Three nested compression springs help a robot's shoulder by pulling on a rod. Design the housing that holds them and swings on two trunnions.

The datum is the trunnion line, forward positive. The housing hangs between bosses 334 mm apart, on two spherical bearings whose outer rings are 55 mm across and 20 wide. The springs are 250, 190 and 138 mm outside, with wires of 24, 20 and 15. They push forward on seats at 272, 272 and 264 mm and must be kept central. The piston is 250 mm across and reaches back to -294.

A 40 mm rod leaves at the front through a bush 50 mm across and 50 long. A fork on its end comes back to 339 mm. Spring force is 15.8 to 32 kN. The rear must open for assembly. While the fork is being pinned to the arm, two jack screws in the cover hold the piston forward against the springs. The unit is hoisted by an M10 eye. We make 360 a year.

The housing is a can in tension between its front wall and its trunnions. I cast it in A356 with a sand core, because barrel, bosses and nose then come in one piece.

The barrel is 294 mm outside with an 8 mm wall: 32,000 N / 7,190 mm² = 4.5 N/mm². The wall is set by casting, not by load. Its bore clears the outer spring by 14 mm, so it stays as cast.

The front wall is about 16 mm thick at its rim. A surrounding edge centres the outer spring, and two 8 mm steps fit inside the other two. The nose holds the bush and ends at 335 mm, 4 mm short of the fork.

The trunnion bosses are about 88 mm across and 328 over their faces, which leaves 3 mm a side. The rear rim thickens inward for a 260 mm cover spigot and eight M8 threads. It ends at -308, behind the piston. While the fork is being pinned, the jack screws load the cover: 15.8 kN / 8 = 2 kN a screw, which M8 bears easily. With them backed off, the springs draw an unpinned fork 4 mm back onto the nose, which holds it there; the cover's 5 mm spigot lies 9 mm behind the piston. But with the fork off its rod, the cover alone holds the springs. Its screws run out of thread long before they are slack, and it would then be thrown off. With the cover off, the fork alone holds the piston in. While the fork is unpinned, either may be taken off only in a press. Nothing in the housing's shape shows this, so a yellow warning label, 120 x 60 mm, says it on top of the barrel, just ahead of the cover: "Springs loaded to 16 kN. While the fork is unpinned, take off cover or fork only in a press." It is stuck on after painting and before the springs go in, and it stays in sight when the cover is off. A pad on top takes the eye.

The model, in FreeCAD:

```python
"""Balancer housing. The origin is midway between the trunnions, which lie along Z; X is forward and Y up."""

import math

import FreeCAD as App
import Part
from FreeCAD import Vector

CRADLE = 167
DRAFT, STOCK, LEAD_IN = 1.5, 3, 0.8
TIGHT = 0.03  # off a bore that grips a bearing's outer ring, N7
SLOPE = math.tan(math.radians(DRAFT))
PITCH = {8: 1.25}
CORE_DRILL = {8: 6.8}
POINT = 0.5 / math.tan(math.radians(59))  # length of a drill's point, in diameters
X, Y, Z = Vector(1, 0, 0), Vector(0, 1, 0), Vector(0, 0, 1)


def circle_of(r, count):
    """Points on a pitch circle; they straddle the axes."""
    angles = [math.radians((180 + 360 * k) / count) for k in range(count)]
    return [(r * math.cos(a), r * math.sin(a)) for a in angles]


def spun(profile):
    """A half section (r, x) revolved about the X axis."""
    points = [Vector(x, -r, 0) for r, x in profile]
    section = Part.Face(Part.makePolygon(points + points[:1]))
    return section.revolve(Vector(0, 0, 0), X, 360)


def seat(at, way, d, depth, fit=False):
    """Cutter for a round seat; a fit has a lead-in at its mouth."""
    cutter = Part.makeCylinder(d / 2, depth, at, way)
    if fit:
        cutter = cutter.fuse(Part.makeCone(d / 2 + LEAD_IN, d / 2, LEAD_IN, at, way))
    return cutter


def tapped(at, d, depth):
    """Cutter for a blind tapped hole along X."""
    r, core = d / 2, CORE_DRILL[d] / 2
    bottom = depth + math.ceil(2.5 * PITCH[d])
    hole = spun([(0, 0), (r, 0), (r, depth), (core, depth), (core, bottom), (0, bottom + 2 * core * POINT)])
    return hole.translated(at)


CAN_R, CAN_WALL, CAN_REAR, CAN_SEAT, CAN_FRONT, CAN_NOSE = 147, 8, -308, 272, 292, 335
CAN_BOSS, CAN_BOLT_R, CAN_EYE_H, ROD_D = CRADLE - 3, 138, 157, 40
CAN_MOUTH, CAN_SPIGOT, CAN_STEP = 260, 5, 8  # the cover's spigot, and the steps that centre the springs
TRUNNION_BEARING, TRUNNION_RACE = (35, 55, 25), 20  # GE 35, and the width of its outer ring


def can_features():
    """Cutters for the seats and holes"""
    cutters = [
        # rear face and mouth
        seat(X * (CAN_REAR - STOCK), X, 2 * CAN_R + 6, STOCK),
        seat(X * CAN_REAR, X, CAN_MOUTH, CAN_SPIGOT + 1, fit=True),
        # nose face, bush seat and rod way
        seat(X * (CAN_NOSE + STOCK), -X, 90, STOCK),
        seat(X * CAN_NOSE, -X, ROD_D + 10, 50, fit=True),
        seat(X * (CAN_NOSE - 50), -X, ROD_D + 4, CAN_NOSE - 50 - CAN_SEAT + 2 * CAN_STEP),
    ]
    # trunnion faces, seats and shoulders
    for way in (Z, -Z):
        cutters += [
            seat(way * -(CAN_BOSS + STOCK), way, 100, STOCK),
            seat(way * -CAN_BOSS, way, TRUNNION_BEARING[1] - TIGHT, TRUNNION_RACE, fit=True),
            seat(way * -(CAN_BOSS - TRUNNION_RACE), way, 47, 10),
        ]
    # eye face and lifting eye
    cutters += [
        seat(Y * (CAN_EYE_H + 5), -Y, 90, 5),
        Part.makeCylinder(10 / 2, 20, Y * CAN_EYE_H, -Y),
    ]
    # cover screws
    cutters += [tapped(Vector(CAN_REAR, *p), 8, 15) for p in circle_of(CAN_BOLT_R, 8)]
    return cutters


def can_body():
    barrel = spun([
        (0, CAN_REAR - STOCK), (CAN_R, CAN_REAR - STOCK),
        (CAN_R, -48), (CAN_R + 3, -40), (CAN_R + 3, 40), (CAN_R, 48),
        (CAN_R, CAN_FRONT - 6), (44, CAN_FRONT + 4),
        (38, CAN_NOSE + STOCK), (0, CAN_NOSE + STOCK),
    ])
    for x, radius in ((CAN_FRONT - 6, 20), (CAN_FRONT + 4, 12)):
        barrel = barrel.makeFillet(radius, [e for e in barrel.Edges if abs(e.CenterOfMass.x - x) < 0.01])
    length = CAN_BOSS + STOCK
    bosses = [Part.makeCone(48, 48 - length * SLOPE, length, Vector(0, 0, 0), way) for way in (Z, -Z)]
    eye = Part.makeCone(42, 36, CAN_EYE_H + STOCK - (CAN_R - 8), Y * (CAN_R - 8), Y)
    return barrel.multiFuse([*bosses, eye]).removeSplitter()


def can_room():
    """The spring room, with seats that centre the three springs"""
    inner = CAN_R - CAN_WALL
    steps = [
        (pilot(wire, outer) - k, CAN_SEAT - end - k * CAN_STEP)
        for wire, outer, end in (MIDDLE_SPRING, INNER_SPRING)
        for k in (0, 1)
    ]
    return spun([
        (0, CAN_REAR - 90), (127, CAN_REAR - 85), (127, CAN_REAR + 22),
        (inner, CAN_REAR + 50), (inner, CAN_SEAT - 30), (127, CAN_SEAT),
        *steps,
        (19, CAN_SEAT - 2 * CAN_STEP), (19, CAN_NOSE + 50), (0, CAN_NOSE + 52),
    ])


# wire, outer diameter, and the height of the spring's seat in the housing
MIDDLE_SPRING = (20, 190, 0)
INNER_SPRING = (15, 138, CAN_STEP)


def pilot(wire, outer):
    """Radius of the step that centres a spring by its bore."""
    return outer / 2 - wire - 2


# The label that warns of the loaded springs goes on top of the painted barrel, just ahead of the cover; it is not drawn
can = can_body().cut(can_room())
for cutter in can_features():
    can = can.cut(cutter)

result = can.removeSplitter()
Part.show(result)
```
